In a counter-top noodle machine, arms swing through two open deck slots; this part, one under each slot (1,000 a year), leads water that drips off the slot's inner edge outward, away from a painted frame wall. Measured from the wall's outer face, the slot's inner edge is 25.5 mm out and the arm's near side passes 36 mm out; the slot is 126 mm long and the deck 1 mm thick. The wall has two M4 threads 22 mm apart, centred 2 mm in front of the slot's middle and 24 mm below the deck's top, and an M10 hexagon head, 16 mm across flats, 28 mm behind the middle and 29 mm below the deck's top. One of the two walls also carries a sensor's M8 nut, 13 mm across flats, 28.9 mm in front of the middle and 32.6 mm below the deck's top.

The job is a small sloped ledge in the wet, so I cut it from 1 mm 304 sheet and fold it once.

The ledge reaches 33 mm from the wall. That puts 7.5 mm of it under the slot and keeps it 3 mm from the arm. It falls 15° outward, so water runs off the free edge and not back to the wall. At 134 mm long it passes both ends of the slot.

The fixing leg is only 38 mm wide. It ends 17 mm behind the slot's middle, just short of the bolt head, which a full-width leg would hit. In front it ends 21 mm from the middle, where its lower corner clears the sensor's nut by 0.6 mm; the screw holes let it shift by 0.25 mm, so it must not grow forward or down. Its two 4.5 mm holes lie 17 mm below the fold, which sets the ledge's top 7 mm under the deck's top.

The model, in FreeCAD:

```python
"""Splash shield. x = 0 is midway between the wall's two threads, y runs outward from the wall's outer face, and z = 0 is 7 mm under the deck's top."""

from math import cos, radians, sin, tan
import FreeCAD as App
import Part
from FreeCAD import Vector

CLEAR = {3: 3.4, 4: 4.5, 5: 5.5, 6: 6.6, 8: 9, 10: 11}
SKIN = 1
SHIELD_L = 134
SHIELD_OUT = 33
SHIELD_FALL = 15
SHIELD_LEG, SHIELD_PITCH, SHIELD_SCREW = (38, 24), 22, 17

fall = radians(SHIELD_FALL)
setback = 2 * SKIN * tan((radians(90) + fall) / 2)

# Section of folded sheet: inside radius SKIN, outside radius 2 * SKIN
up = Vector(0, sin(fall), cos(fall))
wall = Vector(0, -1, 0)
middle = (up + wall).normalize()
centre = Vector(0, 2 * SKIN, -setback)
outside = [centre + d * (2 * SKIN) for d in (up, middle, wall)]
inside = [centre + d * SKIN for d in (wall, middle, up)]
tip = Vector(0, SHIELD_OUT, -SHIELD_OUT * tan(fall))
foot = Vector(0, 0, -SHIELD_LEG[1])
section = Part.Face(Part.Wire([
    Part.makeLine(tip, outside[0]),
    Part.Arc(*outside).toShape(),
    Part.makeLine(outside[2], foot),
    Part.makeLine(foot, foot + Vector(0, SKIN, 0)),
    Part.makeLine(foot + Vector(0, SKIN, 0), inside[0]),
    Part.Arc(*inside).toShape(),
    Part.makeLine(inside[2], tip - up * SKIN),
    Part.makeLine(tip - up * SKIN, tip),
]))
section.translate(Vector(-SHIELD_LEG[0] / 2, 0, 0))
shield = section.extrude(Vector(SHIELD_LEG[0], 0, 0))

root = setback + SKIN
plate = Part.makeBox(SHIELD_L, SHIELD_OUT / cos(fall) - root, SKIN, Vector(-SHIELD_L / 2, root, -SKIN))
plate.rotate(Vector(0, 0, 0), Vector(1, 0, 0), -SHIELD_FALL)
shield = shield.fuse(plate).removeSplitter()

for x in (-SHIELD_PITCH / 2, SHIELD_PITCH / 2):
    shield = shield.cut(Part.makeCylinder(CLEAR[4] / 2, SKIN, Vector(x, 0, -SHIELD_SCREW), Vector(0, 1, 0)))

result = shield
Part.show(result)
```
